The moving member of an upright axis carries 12.5 kg at its lower end, which in a crash pulls sideways with 3.3 kN, 340 mm below the guide carriages. It travels 204 mm between buffers that stand out 14 mm at each end and meet stop blocks whose outer faces are 282 mm apart.

Heights count from the fixed base's back. A 20 mm rail, screwed on with M5 at 60 mm pitch, lies against the slide at 86 mm. A 3 mm hole through the rail, 295 mm from the slide's lower end, leads grease to the carriages. The base is 80 mm wide up to 38 mm, then has a 58 mm neck and a 62 mm lip from 54 to 59 mm; dust should stay out. The base's own screws, 30 mm either side of the middle, at 85 and 145 mm from its lower end, must be reachable with the slide fitted. Customers' fittings use M8 on a 60 mm grid with 12 H7 seats, or four M6 on a 48 mm square. End plates are screwed to both ends, each with two M6 at 105 mm height, 32 mm either side of the middle, and two M4 at 47 mm, 35 mm either side. Two 4 mm dowels at 105 mm, 23 mm either side, place the lower plate. Yearly need: 150.

Length comes first: 282 + 2 × 14 + 204 = 514 mm. A channel 80 mm wide, from 40 to 112 mm height, is stiff and covers the guide, so I extrude it in 6063-T6. The crash bends it with 3.3 × 340 = 1,120 N m. Its weakest section has about 650,000 mm⁴, so the stress is at most 1,120,000 × 48/650,000 = 83 MPa.

The skirts' thick lower edges stand 60 mm apart. They clear the neck by 1 mm each side and reach under the lip, which makes a labyrinth; the slide is therefore run in from the end. The 14 mm web has a 32 × 6 mm chamber, which saves about 0.27 kg. A rib below it carries the rail's seat, milled with a 1 mm shoulder.

The M8 holes go right through. With the slide set out by 60 mm, the rows at 145 and 205 mm stand over the base's screws, and notches in the skirts let a straight key pass. A 3 mm hole at 295 mm admits grease. Left open, the 18 M8 and four M6 holes would let dust through the web, past the labyrinth. I therefore shut those not in use with set screws, M8 × 10 and M6 × 10, and the grease hole with a plastic plug. The M8 × 10 fits into the 14 − 2.5 = 11.5 mm of thread under each seat, and leaves the seat free. The set screws bear on nothing, so medium threadlocker holds them. The four at 145 and 205 mm go in once the base's screws are tight; to reach those again, the same 4 mm key takes them out first. Where a fitting covers the grease hole, the plug is left out.

CAD program (CadQuery, mm):

```python
"""Large Z slide, drawn lying: x across, y from its lower end (here the front) to its upper end, z from the back of the fixed base."""

import math
import cadquery as cq

PITCH = {4: 0.7, 5: 0.8, 6: 1}  # ISO 261: coarse
SEAT = (12, 2.5)  # H7 seats for centring sleeves: diameter, depth
PROFILE_RADIUS, EDGE_CHAMFER = 0.8, 1.5
SHOULDER = 1  # height of the reference edges for rail and carriages
KEY_WAY_PLAY = 0.5  # a big skirt's notch reaches so much further out than the key needs
GREASE_HOLE = 3  # through slide and rail: a needle nozzle greases the carriage that stands under it
DOWEL_TIGHT = 0.03
RAIL_PITCH = 60

width, height, grid, thread = 80, 112, 60, 8
seat_z, guide_height = 58, 28  # profile rail of size 20
pockets, key_way, key_out = (85, 145), 7, 60
skirt_z, skirt, wall, bulb_top, web, rib, chamber = 40, 10, 5.5, 51, 14, 26, (32, 6)  # inside of the slide
end_screws, dowel = ((6, 32, 105), (4, 35, 47)), (4, 12, 23, 105)  # size, x, z; dowel: size, length, x, z
rail_width, rail_screw, rail_margins = 20, 5, (7, 7)
length = 514
Y_GRID = (25, 55, *range(85, 446, grid))
Z_SLIDE_SQUARE = (48, (16, 64))  # spacing and rows of the four M6 on the large Z slide
SIDES = (-1, 1)

rail_z = seat_z + guide_height  # the face of the slide that its rail lies on
edge, under = width / 2, height - web

# Each face's normal points out of the material; local y runs along y or z of the part.
TOP = cq.Plane((0, 0, height), (1, 0, 0), (0, 0, 1))
RAIL_FACE = cq.Plane((0, 0, rail_z), (-1, 0, 0), (0, 0, -1))
FRONT = cq.Plane((0, 0, 0), (1, 0, 0), (0, -1, 0))
REAR = cq.Plane((0, length, 0), (-1, 0, 0), (0, 1, 0))


def rows(spacing, ys):
    """Points in two rows along y."""
    return [(side * spacing / 2, y) for y in ys for side in SIDES]


def pairs(x, z):
    """Points left and right in an end face."""
    return [(side * x, z) for side in SIDES]


def drill(part, face, points, d, depth):
    return part.copyWorkplane(cq.Workplane(face)).pushPoints(points).hole(d, depth)


def tap_drill(d):
    return round(d - PITCH[d] + 0.01, 1)


def tap(part, face, points, d, depth):
    """A blind thread is drilled two pitches deeper."""
    part = drill(part, face, points, d, depth)
    return drill(part, face, points, tap_drill(d), depth + 2 * PITCH[d])


def round_corners(part, corners, radius):
    """Rounds the long edges through corners (x, z), left and right."""
    return part.edges("|Y").filter(
        lambda e: any(math.dist((abs(e.Center().x), e.Center().z), corner) < 1e-3 for corner in corners)
    ).fillet(radius)


# The channel
step = skirt - wall
rib_corner = (rib / 2, under)
skirt_corners = [(edge - wall, bulb_top + step), (edge - skirt, bulb_top), (edge - skirt, skirt_z), (edge, skirt_z)]
right = [rib_corner, (edge - wall, under), *skirt_corners, (edge, height - EDGE_CHAMFER), (edge - EDGE_CHAMFER, height)]
left = [(-x, z) for x, z in reversed(right)]
shoulder = -rail_width / 2
section = [
    (shoulder, rail_z - SHOULDER), (shoulder, rail_z), (rib / 2, rail_z),
    *right, *left, (-rib / 2, rail_z - SHOULDER),
]
slide = cq.Workplane("XZ").polyline(section).close().extrude(-length)
slide = round_corners(slide, skirt_corners, PROFILE_RADIUS)
slide = round_corners(slide, [rib_corner], 2)

# The big profile is hollow in the middle of its web.
slide = slide.cut(
    cq.Workplane("XZ", origin=(0, 0, height - web / 2)).rect(*chamber).extrude(-length).edges("|Y").fillet(2)
)

# mounting grid and sleeve seats
slide = drill(slide, TOP, rows(grid, Y_GRID), thread, web)
slide = drill(slide, TOP, rows(grid, Y_GRID), *SEAT)

# rail screws
count = (length - sum(rail_margins) - 40) // RAIL_PITCH + 1
first = (length - (count - 1) * RAIL_PITCH) / 2
slide = tap(slide, RAIL_FACE, [(0, first + k * RAIL_PITCH) for k in range(count)], rail_screw, 11)

# dowels
dowel_d, dowel_length, dowel_x, dowel_z = dowel
ream_d, ream_depth = dowel_d - DOWEL_TIGHT, dowel_length / 2 + 1
slide = drill(slide, FRONT, pairs(dowel_x, dowel_z), ream_d, ream_depth)
for x, z in pairs(dowel_x, dowel_z):  # the drill's point
    point = cq.Solid.makeCone(ream_d / 2 - 0.1, 0, 0.3 * ream_d, cq.Vector(x, ream_depth, z), cq.Vector(0, 1, 0))
    slide = slide.cut(cq.Workplane(obj=point))

# end screws
for face in (FRONT, REAR):
    for d, x, z in end_screws:
        slide = tap(slide, face, pairs(x, z), d, d + 9)

# square for small modules
slide = drill(slide, TOP, rows(*Z_SLIDE_SQUARE), 6, web)

# grease
slide = drill(slide, TOP, [(0, 295)], GREASE_HOLE, height - rail_z)

# key ways: they let a straight key pass the skirts, from the grid holes to the base's mounting screws
run = key_way + KEY_WAY_PLAY
key_x = grid / 2 + KEY_WAY_PLAY - run / 2
slide = slide.cut(
    cq.Workplane("XY", origin=(0, 0, skirt_z))
    .pushPoints(rows(2 * key_x, [y + key_out for y in pockets]))
    .slot2D(run + key_way, key_way)
    .extrude(bulb_top + step - skirt_z)
)
# against dust, set screws M8 x 10 and M6 x 10 shut the through threads not in use, and a plastic plug the grease hole

result = slide
```
